In a robot's wrist a small servomotor drives a toothed belt, and has to be shifted to tighten it. This part carries the motor on the wrist's side face. Datum: the motor's axis at mid-travel, x along the belt.

- Motor: 60 mm square, 50 pilot standing 3 mm proud, four M4 screws on a 70 circle at 45°, put in from the motor's side and reaching 5 mm past its flange.
- Wrist: an opening 72 long and 65 high, which the motor hangs in, with a cable slot 30 high running on at one end, and M4 threads at (±41, ±20).
- Adjustment: 3 mm in all, along x.
- Belt pull: 90 N at peak torque, plus pretension.
- Room: 100 × 66 mm, set by the cover's bosses.
- Sealed space, so only light corrosion protection. 1,500 a year.

The motor's screws come from behind and need threads here, which decides for steel: 4 mm of S235 gives an M4 nearly six turns. The blank is flat, so it is laser cut, tapped and zinc plated.

At 96 × 62 mm it stays inside the room at both ends of its travel. The opening is higher than the plate, so the plate bears only at its two ends. There it overlaps by 12 mm, at one end only above and below the cable slot, and still by 10.5 when shifted fully.

Four slots, 4.5 wide with 3 mm between their end centres, run along the belt and give the adjustment. Friction under the four screws holds the tension.

The centre hole is 50.2 mm and locates the motor by its pilot. The pilot stands 3 mm proud, so it ends below the plate's outer face.

CAD program (FreeCAD, mm):

```python
"""Motor plate."""

import math
import FreeCAD as App
import Part
from FreeCAD import Vector

CLEARANCE = {3: 3.4, 4: 4.5, 5: 5.5, 6: 6.6, 8: 9, 10: 11, 16: 18}


def polar(radius, angle):
    return radius * math.cos(math.radians(angle)), radius * math.sin(math.radians(angle))


def ring(diameter, count, start=0):
    return tuple(polar(diameter / 2, start + 360 * k / count) for k in range(count))


def grid(xs, ys):
    return tuple((x, y) for x in xs for y in ys)


WRIST_MOTOR_PILOT = 50
WRIST_MOTOR_CIRCLE = 70
MOTOR_PLATE, MOTOR_PLATE_T, SLOT_TRAVEL = (96, 62), 4, 3  # its slots tighten the belt
PLATE_SCREW_SPOTS = grid((-41, 41), (-20, 20))
PLATE_SCREW_SIZE = 4
J5_MOTOR_SCREW_SPOTS = ring(WRIST_MOTOR_CIRCLE, 4, 45)
J5_MOTOR_SCREW_SIZE = 4


def make_hole(x, y, diameter):
    return Part.makeCylinder(diameter / 2, MOTOR_PLATE_T + 2, Vector(x, y, -1))


def make_slot(x, y, travel, width):
    """A slot along x, with its centre at x, y."""
    h, r, z = travel / 2, width / 2, -1
    a = Vector(x - h, y - r, z)
    b = Vector(x + h, y - r, z)
    c = Vector(x + h, y + r, z)
    d = Vector(x - h, y + r, z)
    wire = Part.Wire([
        Part.LineSegment(a, b).toShape(),
        Part.Arc(b, Vector(x + h + r, y, z), c).toShape(),
        Part.LineSegment(c, d).toShape(),
        Part.Arc(d, Vector(x - h - r, y, z), a).toShape(),
    ])
    return Part.Face(wire).extrude(Vector(0, 0, MOTOR_PLATE_T + 2))


def make_motor_plate():
    length, width = MOTOR_PLATE
    plate = Part.makeBox(length, width, MOTOR_PLATE_T, Vector(-length / 2, -width / 2, 0))
    corners = [e for e in plate.Edges if e.BoundBox.ZLength > MOTOR_PLATE_T / 2]
    plate = plate.makeFillet(4, corners)

    cuts = [make_hole(0, 0, WRIST_MOTOR_PILOT + 0.2)]
    for x, y in PLATE_SCREW_SPOTS:  # the slots set the belt's tension
        cuts.append(make_slot(x, y, SLOT_TRAVEL, CLEARANCE[PLATE_SCREW_SIZE]))
    for x, y in J5_MOTOR_SCREW_SPOTS:
        cuts.append(make_hole(x, y, J5_MOTOR_SCREW_SIZE))
    return plate.cut(cuts)


result = make_motor_plate()
Part.show(result)
```
